A gas spring helps to lift the cover of a steel cabinet. Please design the seat for its lower ball stud inside the tub.

The tub has a flat, upright front wall of thin sheet, and a 3 mm steel rim over it, which reaches 16.5 mm inward from the wall's inner face. Measure from the wall's inner face and the rim's underside. The ball's centre must lie 36 mm from the wall and 45 mm below the rim. The stud points at the wall. It has an M6 shank 12.5 mm long, and its seat is 11 mm from the ball's centre. The whole shank must be held.

The spring pushes with 100 N in a plane parallel to the wall, sideways and down, 21 to 26° below level as the cover moves. Keep within 20 mm of the stud's axis sideways, and within 70 mm of the rim. The tub is welded and then painted. 300 a year.

The ball's place fixes the depth: 36 - 11 = 25 mm from wall to seat. At that depth a piece of 25 mm square S235 bar is simpler than a bent bracket with a nut. It is sawn to 55 mm, with one M6 thread tapped right through, 45 mm from its upper end.

The thread is 25 mm deep, so the 12.5 mm shank goes in whole and the stud seats on its collar.

The spring's 100 N acts 36 mm from a thin wall, a moment of 3.6 N m. Welded along both sides, 25 mm apart, the bar turns that into about 144 N in each weld, spread over its length. Its upper end butts against the rim over 16.5 mm of its 25 mm depth and is welded there too, so the sheet doesn't carry the load alone. 10 mm of bar remains below the stud's axis.

Tumbling takes off the saw burrs before welding.

CAD program (CadQuery, mm):

```python
"""Stay bracket. Bar, welded into the corner of wall and rim; takes the whole shank of a ball stud of the gas spring.
The origin lies in that corner, straight above the stud's axis; Y runs down from the rim, and Z from the wall into the tub."""

import cadquery as cq

SET_BACK = 10  # the tub's wall stands so far outside the cover's, and the bar makes up for it
STAY_DROP = 45
STAY_BRACKET_W = 25
STAY_BRACKET_L = 55
STAY_BRACKET_T = 15

t = STAY_BRACKET_T + SET_BACK
length = STAY_BRACKET_L

result = (
    cq.Workplane("XY")
    .box(STAY_BRACKET_W, length, t, centered=(True, False, False))
    .pushPoints([(0, STAY_DROP)])
    .circle(6 / 2)
    .cutThruAll()
)
```
